Service staff open a robot's drum by hand through this cover, 450 of which are needed a year. The drum is 285 mm in outside diameter. Its opening spans 15° to each side of the cover's middle and is 282 mm high. Measured up from the opening's lower edge, M3 nuts in the drum's wall stand at 89.5 and 191 mm, 18.4° to each side, and at 293 mm, 14.8° to each side; knurled screws go into them. The drum is lowered through a 292 mm hole with these screws out and the covers held on by tape. A row of screw heads begins 22.5° from the middle. The cover carries no load, but it's handled often, indoors in clean air.

Only 3.5 mm is free between the drum and the hole that it passes, so the cover is a single rolled sheet lying on the drum, 1.52 mm thick, with no frame or handle. 5052-H32 rolls without cracking, and laser cutting needs no tool for 450 a year.

It spans 20.8° to each side, which laps the opening by 14 mm at the sides and stays clear of the neighbouring screw heads. Above and below it laps by 17 and 17.5 mm. The overall height is 316.5 mm.

Six 3.4 mm holes match the nuts. The side holes lie 6 mm from the edge. Below the lowest pair the sheet runs on for 107 mm without a screw and relies on its curve to lie flat.

Because hands hold it, the corners are rounded to 12 mm and the outer edges are broken by 0.3 mm before painting.

The model, in FreeCAD:

```python
"""Access panel. z is the drum's axis, and x points out through the panel's middle.

The solid's z = 0 is the panel's lower edge, 17.5 mm below the opening's. PANEL_Z0, PANEL_Z1 and the heights
in PANEL_SCREWS are measured from a level 52 mm below the opening's lower edge.
"""

import FreeCAD as App
import Part
from FreeCAD import Vector

DRUM_R = 142.5
PANEL_HALF, PANEL_Z0, PANEL_Z1, PANEL_T, PANEL_CORNER = 20.8, 34.5, 351, 1.52, 12
PANEL_SCREWS = [(side * off, z) for off, z in ((14.8, 345), (18.4, 243), (18.4, 141.5)) for side in (-1, 1)]
EDGE_BREAK = 0.3  # brushed on the edges that hands meet
CLEAR = {2.5: 2.9, 3: 3.4, 4: 4.5, 5: 5.5, 6: 6.6}
OUTWARD = App.Rotation(Vector(0, 1, 0), 90)


def radial(r, angle, z):
    """A place on a wall, with z pointing outward."""
    turn = App.Placement(Vector(0, 0, 0), App.Rotation(Vector(0, 0, 1), angle))
    return turn * App.Placement(Vector(r, 0, z), OUTWARD)


def plain_hole(d, depth):
    return Part.makeCylinder(d / 2, depth, Vector(0, 0, -depth))


def shell(r0, r1, a0, a1, z0, z1, corner):
    """A part of a cylinder's wall, with round corners."""
    points = [Vector(r0, 0, z0), Vector(r1, 0, z0), Vector(r1, 0, z1), Vector(r0, 0, z1), Vector(r0, 0, z0)]
    section = Part.Face(Part.makePolygon(points))
    section.rotate(Vector(0, 0, 0), Vector(0, 0, 1), a0)
    wall = section.revolve(Vector(0, 0, 0), Vector(0, 0, 1), a1 - a0)
    return wall.makeFillet(corner, sorted(wall.Edges, key=lambda e: e.Length)[:4])


def panel_screws(r, z0):
    return [radial(r, off, z - z0) for off, z in PANEL_SCREWS]


def break_edges(sheet):
    """All round both faces of a rolled sheet."""
    faces = sorted(sheet.Faces, key=lambda f: f.Area)[-2:]
    return sheet.makeChamfer(EDGE_BREAK, [edge for face in faces for edge in face.Edges])


panel = shell(DRUM_R, DRUM_R + PANEL_T, -PANEL_HALF, PANEL_HALF, 0, PANEL_Z1 - PANEL_Z0, PANEL_CORNER)
panel = break_edges(panel)
for place in panel_screws(DRUM_R + 3, PANEL_Z0):
    panel = panel.cut(plain_hole(CLEAR[3], 5).transformed(place.toMatrix()))

result = panel
Part.show(result)
```
